Wires leave a pump's motor room through a hole in the wall of a round tower. Loose, they could reach the shaft, which spins at 60,600 rpm. This piece holds them.

- Hole: 12 mm diameter, through a wall about 4 mm thick, curved to 21.5 mm radius inside.
- Wires: three AWG22 and two AWG28, PTFE-covered, as two separate bundles. Their free ends are soldered to a socket afterwards.
- A little dry gas, about 10 sccm, must pass through the same hole into the motor room.
- Inside the tower a fixed post of 14.5 mm radius stands opposite the hole.
- Fitted by hand from outside the tower; it must not fall inward.
- Low vacuum, traces of solvent, 80 °C bake-out and motor heat.
- 2,000 a year.

Rubber can hold itself in a plain hole and grip wires without cutting them. FKM stands the heat and solvent and gives off little gas in vacuum. It is compression-moulded, with the mould parted under the flange.

The plug is 12.5 mm across, so the 12 mm hole squeezes it by 0.25 mm all round. It is 5 mm long, enough to fill the 4 mm wall, and stays about 6 mm from the post. A flange 15 mm across and 1.5 thick stops it outside.

The three motor wires share a 2.4 mm hole and the two thin ones a 1.6 mm hole. Both fit closely, so the wires cannot creep toward the shaft. They are threaded through before soldering, so the rubber needs no slit.

Two more holes of 1.8 mm stay open for the gas. At least 2.3 mm of rubber remains between any two holes.

The model, in FreeCAD:

```python
"""Lead grommet. Squeezed into the tower's hole, it keeps the leads off the shaft; the side holes pass purge gas."""

import FreeCAD as App
import Part
from FreeCAD import Vector

SOCKET_HOLE = 12
GROMMET_T = 5
GROMMET_FLANGE_R = 7.5
GROMMET_FLANGE_T = 1.5
GROMMET_HOLES = ((0, -2.4, 2.4), (0, 2.6, 1.6), (3.5, 0.5, 1.8), (-3.5, 0.5, 1.8))  # motor, thermistor, purge gas

grommet = Part.makeCylinder(SOCKET_HOLE / 2 + 0.25, GROMMET_T, Vector(0, 0, -GROMMET_T / 2))
flange = Part.makeCylinder(GROMMET_FLANGE_R, GROMMET_FLANGE_T, Vector(0, 0, GROMMET_T / 2))
grommet = grommet.fuse(flange).removeSplitter()
for x, y, bore in GROMMET_HOLES:
    hole = Part.makeCylinder(bore / 2, GROMMET_T + GROMMET_FLANGE_T + 2, Vector(x, y, -GROMMET_T / 2 - 1))
    grommet = grommet.cut(hole)

result = grommet
Part.show(result)
```
